Design the blade of a slope mower: it cuts a 550 mm circle at 3,000 rpm, turning clockwise seen from above, and must lift the grass before cutting it. It lies against the underside of a hub flange 72 mm across. A 27.9 mm pilot centres it, and two M5 shear bolts, 58 mm apart through the centre, drive it. The clamping washer and bolt head reach 11 mm below the blade. The cutting plane lies 16.8 mm below the flange and must be the lowest thing there, so that nothing drags. It will hit stones and stumps and be reground by dealers. We'll fit 400 a year, spares not counted.

The bolt head must stay above the cut, so the bar is cranked: its middle lies 12 mm above its ends, and the head ends 1 mm above the cutting plane.

That crank loads the steel. Half the blade, about 0.57 kg with its centre at 144 mm, pulls outward with 0.57 × 0.144 × 314² = 8.1 kN. Acting up to 12 mm below the clamped middle, it bends the bar with up to 97 N m, or about 510 MPa in an arm 50 mm wide and 4.76 mm thick. Mild steel would straighten. 42CrMo4 is laser-cut and formed soft, then hardened to 44 HRC, which also holds an edge.

The middle is 68 mm wide round the 28.1 mm pilot hole, and the arms are 50 mm. Each edge is ground at 30° from about 140 mm outward, with a 0.3 mm land. Behind it a wing turns up 30° to draw the grass upright, with a 6 mm radius at its root against cracking.

The part in build123d (millimetres):

```python
"""Blade."""

import math
from build123d import *

SIDES = (1, -1)  # left, right
PLATE = 4.76
CLEAR = {3: 3.4, 4: 4.5, 5: 5.5, 6: 6.6, 8: 9, 12: 13.5, 20: 22}  # holes for screws
CUT = 550
BLADE_RISE = 12
BLADE_W = 50
BLADE_EDGE = 34
BEVEL = 30
LAND = 0.3
BLADE_FLAT, BLADE_KNEE, EDGE_FROM, WING_FROM, WING_L, WING_ANGLE, BLADE_BEND = 60, 115, 150, 200, 34, 30, 12
BLADE_TIP = math.sqrt((CUT / 2) ** 2 - BLADE_EDGE**2)
WING_TO, WING_ROOT_R = BLADE_TIP - 2, 6
BLADE_MIDDLE_W = 68
BLADE_BOLTS, SHEAR_BOLT = 58, 5  # two soft M5 and the clamp's friction let go at 300 N m; the crankshaft bears 500
BLADE_HUB_RELIEF = 28
BLADE_PILOT = BLADE_HUB_RELIEF - 0.1


def polar(r, angle, centre=(0, 0)):
    return centre[0] + r * math.cos(math.radians(angle)), centre[1] + r * math.sin(math.radians(angle))


def bearing_of(a, b):
    return math.degrees(math.atan2(b[1] - a[1], b[0] - a[0]))


def outline(*corners):
    """A polygon face; a corner (x, y, r) is rounded."""
    face = Face(Wire.make_polygon([c[:2] for c in corners]))
    for x, y, *r in corners:
        if r:
            face = face.fillet_2d(r[0], [face.vertices().sort_by_distance((x, y, 0))[0]])
    return face if face.normal_at().Z > 0 else -face


def turns(line):
    """At each corner of an open line, the way it comes and how far it turns left."""
    ways = [bearing_of(a, b) for a, b in zip(line, line[1:])]
    return [(come, (go - come + 180) % 360 - 180) for come, go in zip(ways[:1] + ways, ways + ways[-1:])]


def mitred(line, t):
    """The line's corners, moved t to its right."""
    return [polar(t / math.cos(math.radians(turn / 2)), come + turn / 2 - 90, point) for point, (come, turn) in zip(line, turns(line))]


def folded(line, t, r=None):
    """Section of a sheet of thickness t, bent with inside radius r, that lies to the right of its mould line."""
    r = r or t
    radii = [[(), ()] if not turn else [(r,), (r + t,)] if turn > 0 else [(r + t,), (r,)] for come, turn in turns(line)]
    near = [(*point, *radius[0]) for point, radius in zip(line, radii)]
    far = [(*point, *radius[1]) for point, radius in zip(mitred(line, t), radii)]
    return outline(*near, *far[::-1])


def holes(plane, places, d, depth):
    """Drills the part under construction from a plane, to both sides."""
    with BuildSketch(plane) as circles:
        with Locations(*places):
            Circle(d / 2)
    extrude(circles.sketch, depth, both=True, mode=Mode.SUBTRACT)


def blade_blank():
    """The blade before its edges are ground; it turns clockwise seen from above, and z = 0 is the cutting plane."""
    half, middle, crown, root = BLADE_W / 2, BLADE_MIDDLE_W / 2, BLADE_RISE + PLATE, WING_ROOT_R + 0.5
    with BuildPart() as arm:
        extrude(Plane.XZ * folded([(0, crown), (BLADE_FLAT, crown), (BLADE_KNEE, PLATE), (BLADE_TIP, PLATE)], PLATE, BLADE_BEND), BLADE_EDGE, both=True)
        with BuildSketch():
            add(outline((0, -middle), (BLADE_FLAT - 8, -half, 30), (EDGE_FROM - 10, -half, 10), (EDGE_FROM, -BLADE_EDGE), (BLADE_TIP, -BLADE_EDGE), (BLADE_TIP, 0), (WING_TO, 0, 1.5),
                        (WING_TO, root), (WING_FROM, root), (WING_FROM, 0, WING_ROOT_R), (WING_FROM - 20, 0, 12), (EDGE_FROM, half, 20), (BLADE_FLAT - 8, half, 30), (0, middle)))
        extrude(amount=crown, mode=Mode.INTERSECT)
        wing = [(-10, PLATE), (10, PLATE), polar(WING_L, WING_ANGLE, (10, PLATE))]
        extrude(Plane.YZ.offset(WING_FROM) * folded(wing, PLATE, BLADE_BEND), WING_TO - WING_FROM)
    with BuildPart() as blank:
        with PolarLocations(0, 2):
            add(arm.part)
        holes(Plane.XY, [(0, 0)], BLADE_PILOT + 0.2, crown)
        holes(Plane.XY, [(s * BLADE_BOLTS / 2, 0) for s in SIDES], CLEAR[SHEAR_BOLT], crown)
    return blank.part


edge = (-BLADE_EDGE, LAND)
with BuildPart() as blade:
    add(blade_blank())
    bevel = Plane.YZ.offset(EDGE_FROM - 12) * outline(edge, polar(12, BEVEL, edge), (-BLADE_EDGE, 12))
    for turn in (0, 180):
        extrude(Rot(0, 0, turn) * bevel, BLADE_TIP, mode=Mode.SUBTRACT)

result = blade.part
```
